- Carries the outer bearing of a track mower's drive shaft above the track beam.
- Datum: the shaft's axis, and the beam's middle plane.
- Beam: flat top 78 mm wide, 124 mm below the axis. It has M8 threads 14 mm outboard of its middle, 40 mm ahead of and behind the axis.
- Bearing housing: 60 mm spigot, 98 mm flange, four 9 mm holes on an 80 mm circle at 45°. The flange bears on a face 39 mm outboard of the beam's middle. The housing must shift 1.5 mm every way before it is clamped.
- Track: its inner face wraps the axis at 80 mm radius.
- Load: 1,050 N across the shaft, from 90 N m at 86 mm. The bearing slides axially, so there is no end thrust.
- Mud and water; 600 a year, two per mower.

With no end thrust, the load lies in the plane of an upright plate, where sheet is strong. One L-shaped piece of 6 mm S235, laser-cut and bent, gives both the upright and its foot without a weld that could pull the bearing off line.

The upright is 104 mm wide and ends 52 mm above the shaft with rounded corners, inside the track's 80 mm. Its 63 mm hole gives the 60 mm spigot its 1.5 mm all round. Four tapped M6 holes clamp the flange, and 6 mm of plate gives them one diameter of thread.

A 54 × 42 mm opening below the bearing leaves two legs 25 mm wide. The overturning moment there puts about 7 MPa into them. The 40 mm foot turns inward over the beam and has 10.5 mm holes for the M8 screws. At 80 mm apart, each takes about 1,050 × 124 / 80 = 1,630 N. At 22 mm from the upright's middle, that bends half the foot's width to about 115 MPa.

The model, in CadQuery:

```python
"""Sprocket support. Arched stand on the beam for the shaft's outer bearing; the housing floats in its wide hole until it is clamped. The origin is the shaft, on the outer face."""

import cadquery as cq

SIDES = (1, -1)
CARCASS = 11
LUG_H = 12
WHEEL_R = 55
AXLE_Z = LUG_H + CARCASS + WHEEL_R
BEAM_W = 78
BEAM_TOP = 34
DRIVE_Z = 236
SUPPORT_T, SUPPORT_W, SUPPORT_R, SUPPORT_FOOT, SUPPORT_BOLT_X, SUPPORT_BOLTS, SUPPORT_HOLE = 6, 104, 50, 40, 14, 80, 10.5
HOUSING_D = 60
HOUSING_PCD = 80
HOUSING_FLOAT = 1.5  # each way: the housing finds the shaft before its screws are tightened

SUPPORT_H = DRIVE_Z - AXLE_Z - BEAM_TOP

half, low = SUPPORT_W / 2, -SUPPORT_H

support = (
    cq.Workplane("XZ")
    .polyline([
        (0, low),
        (0, half),
        (-SUPPORT_T, half),
        (-SUPPORT_T, low + SUPPORT_T),
        (-SUPPORT_FOOT, low + SUPPORT_T),
        (-SUPPORT_FOOT, low),
    ])
    .close()
    .extrude(half, both=True)
    .edges("|X and >Z").fillet(SUPPORT_R)
    .edges("|Z and <X").fillet(6)
    .edges(cq.selectors.NearestToPointSelector((-SUPPORT_T, 0, low + SUPPORT_T))).fillet(SUPPORT_T)
    .edges(cq.selectors.NearestToPointSelector((0, 0, low))).fillet(2 * SUPPORT_T)
)

openings = (
    cq.Workplane("YZ")
    .circle(HOUSING_D / 2 + HOUSING_FLOAT)
    .polarArray(HOUSING_PCD / 2, 45, 360, 4)
    .circle(3)
    .pushPoints([(0, low + 50)])
    .slot2D(54, 42)
    .extrude(-SUPPORT_T)
)
bolt_holes = (
    cq.Workplane("XY", origin=(0, 0, low))
    .pushPoints([(SUPPORT_BOLT_X - BEAM_W / 2, way * SUPPORT_BOLTS / 2) for way in SIDES])
    .circle(SUPPORT_HOLE / 2)
    .extrude(SUPPORT_T)
)

result = support.cut(openings).cut(bolt_holes)
```
